A shank tube is bolted to the foot's holder inside it by two M4 button-head screws on its inner side. The tube's wall is only 1.9 mm thick and has 6 mm holes at those screws, because it is reamed through for dowels that are used on the other side. The screw heads are 7.6 mm across and need something sound to bear on.

Positions are down from the knee's axis. The screws are at 224 and 246 mm. The tube is 25 mm wide and ends at 252 mm. The rubber foot begins below it: its upper edge is hollowed, and within the tube's width it comes no higher than 264.8 mm. The holder's threads start 2.1 mm behind the tube's outer face.

The foot takes 200 N when it lands. Two a year, for dry indoor use.

A 7.6 mm head over a 6 mm hole would rest on a rim 0.8 mm wide and sink into the thin wall. This plate bridges the holes and spreads the clamping force over the tube's whole width.

It is 6 mm thick, milled from 6061, and as wide as the tube at 25 mm. It runs from 218 to 264 mm, so it covers both screws and stays 0.8 mm clear of the rubber. The screws pass through 4.3 mm holes at 224 and 246 mm; a 16 mm screw then still has 7.9 mm of thread in the holder.

Two holes of 5 mm on the centre line and eight of 4 mm beside it take no fastener.

CAD program (CadQuery, mm):

```python
"""Foot cheek."""

import cadquery as cq

THIGH = 295
CLEAR = {3: 3.2, 4: 4.3, 5: 5.3, 6: 6.4}
TUBE = 25
TUBE_START = 43
TUBE_END = THIGH - TUBE_START
PLUG_L = 34
PLUG_HOLES = (6, 15, 28)  # from the tube's end
KNEE_SCREWS = [TUBE_START + h for h in PLUG_HOLES[::2]]  # from the knee, up and down
LOW_SCREWS = [THIGH - k for k in KNEE_SCREWS]
SHANK_YOKE = (216, 236, 264, 16)  # top, shoulder, bottom, half width at the bottom
FOOT_CHEEK_T = 6
FOOT_CHEEK_HOLES = [(5, 0, 235), (5, 0, 257)] + [(4, y, at) for y in (-8, 8) for at in (230, 240, 252, 260)]

top, bottom = TUBE_END - PLUG_L, SHANK_YOKE[2]

cheek = (
    cq.Workplane("XY")
    .center(0, -(top + bottom) / 2)
    .rect(TUBE, bottom - top)
    .extrude(-FOOT_CHEEK_T)
)
for d, x, at in FOOT_CHEEK_HOLES + [(CLEAR[4], 0, a) for a in LOW_SCREWS]:
    cheek = cheek.faces(">Z").workplane(origin=(x, -at, 0)).hole(d)

result = cheek
```
